We need the sliding element of a three-position oil valve, worked by a hand-turned cam.

It runs in a hardened 10 mm bore (+0.005/0). Measured from the middle, the bore is straight for 26.4 mm each way, then widens until it ends at 28 mm. Ports: supply, 4 mm, in the middle; working, 3 mm, at 6 mm on both sides; return, 4 mm, at 11.5 mm on both sides. The cam's two facing walls are 62.15 mm apart. They slope as they turn and push the element 2.5 mm either way.

In the middle, supply must circulate to return and both working ports drain. At either end, supply feeds one working port and the other drains. Supply is 72 MPa and return up to 8 MPa. No oil may escape at the ends, and a gloved hand must move it easily. 400 a year.

Soft seals would be cut at the ports, so the lands seal by fit alone: 9.995 mm, ground to suit the gauged bore. Stainless 420 at 52 HRC, polished, resists wear and water.

Two 6 mm necks run from 1.4 to 10.2 mm each side of the middle. At rest they uncover 0.6 mm of the supply and 0.7 mm of each return. Moved 2.5 mm, one neck opens 3.1 mm to supply while the other opens 3.2 mm to return.

Grooves 0.4 mm deep, 14 mm from the middle, lead oil round the lands so that it doesn't press the spool against one wall.

O-rings near the ends face only return pressure. Their grooves end at 23.65 mm, so at full travel they are still inside the straight bore. With the spool pushed 7 mm over, one groove stands clear of the mouth while the other is still outside the ports. Each ring can then be fitted without crossing a port.

The ends are round and slide on the cam at any angle. Overall length is 62 mm.

The part in OpenSCAD (millimetres):

```openscad
// Spool.

$fn = 96;

LAP = 0.005;
GLAND_W = 2.15;  // O-ring cord 1.5: groove width with no back-up ring
SPOOL_D = 10;
SPOOL_L = 62;
SPOOL_NECK = 6;
SPOOL_TRAVEL = 2.5;
SPOOL_LANDS = [1.4, 10.2];  // open centre: at rest the necks lap supply and return, and the pump idles
SPOOL_SEAL = 21.5;
SPOOL_SEAL_ROOT = 7.4;
RETURN_Y = 11.5;
BALANCE_Y = RETURN_Y + SPOOL_TRAVEL;
BALANCE_W = 0.8;  // grooves that lead the oil round the lands

d = SPOOL_D - LAP;
r = d / 2;
reach = (SPOOL_L - d) / 2;

module groove(root, start, width) {
    translate([root / 2, start])
        square([SPOOL_D, width]);
}

// Half section: radius along x, spool axis along y
module profile() {
    difference() {
        hull()
            for (end = [-reach, reach])
                translate([0, end])
                    circle(r);

        translate([-SPOOL_D, -SPOOL_L])
            square([SPOOL_D, 2 * SPOOL_L]);

        for (side = [0, 1])
            mirror([0, side]) {
                groove(SPOOL_NECK, SPOOL_LANDS[0], SPOOL_LANDS[1] - SPOOL_LANDS[0]);
                groove(SPOOL_SEAL_ROOT, SPOOL_SEAL, GLAND_W);
                groove(SPOOL_D - BALANCE_W, BALANCE_Y - BALANCE_W / 2, BALANCE_W);
            }
    }
}

module spool() {
    rotate([0, 90, 0])
        rotate_extrude()
            profile();
}

spool();
```
